Needed: 120 covers a year for the service opening in a survey boat's after deck. The cover also serves as control panel and carries a lifting handle. It lies in sun, spray and salt.

From the middle of the opening, forward positive:
- opening 72 long, 110 wide aft and 120 forward; flat deck round it 108 long, 144 to 158 wide;
- threaded M4 holes at (-43.5, ±62) and (43.5, ±68), with a 2 mm spacer and a sponge seal under the cover;
- handle feet, 14 across, at (0, ±48), fixed by M4 screws from below; the grip runs straight between them;
- two push buttons with 19 mm threads and 22 mm flanges, a vent with a 12 mm thread and a 24 mm flange, and a socket with a 16 mm thread and a 20 mm flange. Their nuts must pass the opening.

The handle may lift the whole boat, 250 N.

A flat plate with ten round holes is a laser job: 3 mm aluminium 5052, which resists salt water, deburred and anodised. The outline is 102 long and 138 to 152 wide with 8 mm corners, so it stays on the deck's flat.

The lift sets the thickness. Each handle foot pulls 125 N midway between screws 87 apart: 125 x 87 / 4 = 2,720 N mm. A strip 40 wide, less the 4.5 hole, has a modulus of 53 mm³, which gives about 51 MPa. The alloy yields near 190.

Both buttons stand aft of the grip at (-21, ±31), and the vent lies between them at (-23, 0), with 8 mm between flanges. The socket has the forward side at (22, 22), where a cable leads away from the hand. Holes for the fittings are 0.2 mm over their threads, because O-rings under the flanges seal them.

The part in FreeCAD (millimetres):

```python
"""Stern panel."""

import math

import FreeCAD as App
import Part
from FreeCAD import Vector

SIDES = (1, -1)  # port, starboard
CLEAR = {3: 3.4, 4: 4.5, 5: 5.5, 6: 6.6}
PANEL = (102, 138, 152, 8)
PANEL_T = 3
PANEL_SCREWS = [(x, s * y) for x, y in ((-43.5, 62), (43.5, 68)) for s in SIDES]
BUTTONS, PANEL_VENT, DATA_SOCKET = [(-21, -31), (-21, 31)], (-23, 0), (22, 22)  # the buttons: power, stop
BUTTON_D = 19
VENT_D = 12
SOCKET_D = 16
HANDLE_SPAN = 96


def trapezium(length, aft, fore, radius):
    """A panel's or hatch's outline about its middle, narrower at one end."""
    x, a, f = length / 2, aft / 2, fore / 2
    corners = [Vector(-x, -a, 0), Vector(x, -f, 0), Vector(x, f, 0), Vector(-x, a, 0)]
    arcs = []
    for i, corner in enumerate(corners):
        back = (corners[i - 1] - corner).normalize()
        ahead = (corners[(i + 1) % 4] - corner).normalize()
        half = back.getAngle(ahead) / 2
        reach = radius / math.tan(half)
        middle = corner + (back + ahead).normalize() * (radius / math.sin(half) - radius)
        arcs.append(Part.Arc(corner + back * reach, middle, corner + ahead * reach))
    edges = []
    for i, arc in enumerate(arcs):
        edges.append(Part.LineSegment(arcs[i - 1].EndPoint, arc.StartPoint).toShape())
        edges.append(arc.toShape())
    return Part.Face(Part.Wire(edges))


def hole(spot, radius):
    return Part.makeCylinder(radius, PANEL_T + 2, Vector(spot[0], spot[1], -1))


panel = trapezium(*PANEL).extrude(Vector(0, 0, PANEL_T))
holes = [hole(spot, CLEAR[4] / 2) for spot in PANEL_SCREWS + [(0, s * HANDLE_SPAN / 2) for s in SIDES]]
for spots, d in ((BUTTONS, BUTTON_D), ([PANEL_VENT], VENT_D), ([DATA_SOCKET], SOCKET_D)):
    holes += [hole(spot, d / 2 + 0.1) for spot in spots]

result = panel.cut(holes)
Part.show(result)
```
